- Top plate of a patrol robot. It closes the frame, sheds drips and lies under two instrument rails that carry 100 N.
- Datum: robot's centre, x across, y lengthwise. Everything below meets it at z = 220.
- Screws: rails, M5 at x = ±115, y = ±109, into the frame; end plates, M4 at x = ±82, y = ±192; side covers, M4 at x = ±154, y = -170, 0 and 170.
- End covers: sealed lands from y = ±205 to ±211. Between x = ±98 at y = 205 and ±120 at y = 248 their tops then slope down. Outside that they run level to y = ±248.
- Side covers' upper edges lie at x = ±162.
- Fuses sit below, round x = 0, y = 150, under a gasketed lid of 158 x 104 with M4 screws at x = ±72, y = 126 and 174, and at x = 0, y = 105 and 195.
- A 6 mm lead with a 13 mm plug rises at x = 0, y = 78.
- 300 N at one wheel twists the frame. 100 a year.

The deck has to stay flat on seals and frame, so it is a plain laser-cut plate without a fold, 2 mm of 5052, powder-coated.

It also works as part of the frame. Held by the four rail screws, it closes the open top and resists in shear when one wheel is pushed up.

In the middle it ends at y = ±216, 5 mm beyond the sealed land, so drips fall on the slope outside the seal. Beside that, four ears run on to y = ±248 and cover the level tops of the end covers. Along the sides it stops at x = ±161, 1 mm inside the side covers' edges.

The fuse opening is 120 x 76 mm. That leaves a land of 14 mm or more all round for the gasket, with the lid's clinch nuts in it. A 20 mm hole lets the lead's plug through and then takes a grommet.

CAD program (build123d, mm):

```python
"""Deck."""

import math
from build123d import *

DECK_Z = 220
DECK_T = 2
SIDES = (1, -1)
BULKHEAD_Y = 96
END_Y = 205
BROW = Vector(162, 248, DECK_Z)
NOTCH_X = 120
NOTCH_BACK_X = 98
DRIP_Y = 216
FOAM_FITTED = 2
RAIL_H = 15
RAIL_X = 115
SLOT_DEEP = 9.2
RAIL_Z, RAIL_SCREW_Y = DECK_Z + DECK_T, BULKHEAD_Y + 13
RISER_Y = 78  # where the lead rises through the deck
BOX_X = 150
BOX_Z = RAIL_Z + RAIL_H
LID = (158, 104)
LID_OPENING = (120, 76)
POWER_Y = 150
CLEAR = {3: 3.4, 4: 4.5, 5: 5.5, 6: 6.6}  # clearance holes
CLINCH = {3: (4.2, 6.3, 1.5), 4: (5.4, 7.9, 2), 5: (6.4, 8.7, 2), 6: (8.7, 11, 4)}  # shank, body and height of clinch nuts
RISER_HOLE = 20
X = Vector(1, 0, 0)
Z = Vector(0, 0, 1)


def seat(at, z=Z, x=None):
    return Plane(at, x_dir=x, z_dir=z).location


def holes(spots, d, through=12):
    """Round holes through a wall, at (point, axis) pairs."""
    with Locations(*[seat(at, axis) for at, axis in spots]):
        Cylinder(d / 2, through, mode=Mode.SUBTRACT)


def outline(corners, plane=Plane.XY):
    """A polygon; a corner with a third number is rounded by that radius."""
    with BuildSketch() as flat:
        Polygon(*[c[:2] for c in corners], align=None)
        for radius in sorted({c[2] for c in corners if len(c) > 2}):
            fillet([v for v in flat.vertices() if any(c[2:] == (radius,) and math.dist(c[:2], (v.X, v.Y)) < 1e-4 for c in corners)], radius)
    face = flat.face()
    return plane * (face if face.normal_at().Z > 0 else -face)


def window(plane, wide, high, radius=4, through=6):
    with BuildSketch(plane) as opening:
        RectangleRounded(wide, high, radius)
    extrude(opening.sketch, through, both=True, mode=Mode.SUBTRACT)


def paired(half):
    """A symmetric outline from its half on the +x side."""
    return half + [(-p[0], *p[1:]) for p in reversed(half)]


SHELL_SCREWS = [(Vector(s * (BOX_X + 4), y, RAIL_Z), Z) for s in SIDES for y in (-170, 0, 170)]  # a driver passes the equipment box on the rails, whose sides are at x = ±BOX_X
DECK_SCREWS = [(Vector(x, s * (END_Y - 13), RAIL_Z), Z) for s in SIDES for x in (-82, 82)]
RAIL_SCREWS = [(Vector(x * RAIL_X, s * RAIL_SCREW_Y, BOX_Z - SLOT_DEEP), Z) for s in SIDES for x in SIDES]
LID_Z = RAIL_Z + FOAM_FITTED
LID_SCREWS = [(Vector(s * x, POWER_Y + s * y, LID_Z + DECK_T), Z) for s in SIDES for x, y in ((LID[0] / 2 - 7, -24), (LID[0] / 2 - 7, 24), (0, LID[1] / 2 - 7))]

quarter = [(NOTCH_BACK_X + (NOTCH_X - NOTCH_BACK_X) * (DRIP_Y - END_Y) / (BROW.Y - END_Y), DRIP_Y, 2), (NOTCH_X, BROW.Y, 2), (BROW.X - 1, BROW.Y, 2)]
with BuildPart() as deck:
    extrude(outline(paired(quarter + [(x, -y, r) for x, y, r in reversed(quarter)]), Plane.XY.offset(DECK_Z)), DECK_T)
    holes(SHELL_SCREWS + DECK_SCREWS, CLEAR[4])
    holes(RAIL_SCREWS, CLEAR[5], 20)
    holes([((0, RISER_Y, DECK_Z), Z)], RISER_HOLE)
    holes(LID_SCREWS, CLINCH[4][0])
    window(Plane((0, POWER_Y, DECK_Z), X, Z), *LID_OPENING)

result = deck.part
```
